Chips and oil mist fall on the front of a three-jaw gripper, and this piece shields the drive in its middle; 3,000 are needed a year. It lies in a round recess 23.5 mm across and 1.5 mm deep and must not stand above it, held by three M2 countersunk screws with 3.8 mm heads, 8.6 mm from the centre and midway between the jaws. The jaws, 5.97 mm wide and 120 degrees apart, stand up through its plane with inner faces that travel from 7 to 10 mm from the centre; a low nose on each starts 5.7 mm out when closed, and both the noses and a rising drive piece come within 0.3 mm of its underside.

Nothing loads this piece, but it must stay flat over parts that pass 0.3 mm below it, and it mustn't rust. Stainless 304 sheet, 1.5 mm thick, fills the recess flush. It also holds the whole countersink: 4.4 mm down to a 2.4 mm hole takes 1 mm of depth and leaves 0.5 mm below.

The outline is a 23.2 mm disc with three notches, laser-cut. The holes are then drilled and countersunk in a jig, and the piece is tumbled and passivated.

Each notch is 6.4 mm wide, about 0.2 mm clear of the jaw on either side. It begins 5.7 mm from the centre, just where the closed jaw's nose begins, so the nose floors the 1.3 mm opening in front of the jaw. Further in, it would leave a hole into the drive even with the jaws closed; as they open, up to 3 mm of it is uncovered anyway.

The model, in FreeCAD:

```python
"""Cover."""

import FreeCAD as App
import Part
from FreeCAD import Vector

JAW_ANGLES = (-90, 30, 150)
BOLT_ANGLES = tuple(a + 60 for a in JAW_ANGLES)
RECESS_D = 23.5
COVER_T = 1.5
COVER_D = RECESS_D - 0.3
COVER_NOTCH_R, COVER_NOTCH_W = 5.7, 6.4
SCREW_R = 8.6
SCREW_HOLE = 2.4
SCREW_SINK = 4.4
REACH = 30  # length of a cut that runs out into the air


def spokes(r, angles, z=0):
    """Places on a circle, each with its x pointing outward."""
    return [
        App.Placement(Vector(0, 0, 0), App.Rotation(Vector(0, 0, 1), a))
        * App.Placement(Vector(r, 0, z), App.Rotation())
        for a in angles
    ]


cover = Part.makeCylinder(COVER_D / 2, COVER_T)
# the seam of the disc falls in a notch
cover.rotate(Vector(0, 0, 0), Vector(0, 0, 1), JAW_ANGLES[0])

notch = Part.makeBox(REACH, COVER_NOTCH_W, COVER_T, Vector(0, -COVER_NOTCH_W / 2, 0))
for place in spokes(COVER_NOTCH_R, JAW_ANGLES):
    cover = cover.cut(notch.transformed(place.toMatrix()))

down = Vector(0, 0, -1)
hole = Part.makeCylinder(SCREW_HOLE / 2, REACH, Vector(0, 0, REACH / 2), down)
# 90 degree countersink: as deep as its radius
sink = Part.makeCone(SCREW_SINK / 2, 0, SCREW_SINK / 2, Vector(0, 0, 0), down)
for place in spokes(SCREW_R, BOLT_ANGLES, COVER_T):
    cover = cover.cut(hole.transformed(place.toMatrix()))
    cover = cover.cut(sink.transformed(place.toMatrix()))

result = cover.removeSplitter()
Part.show(result)
```
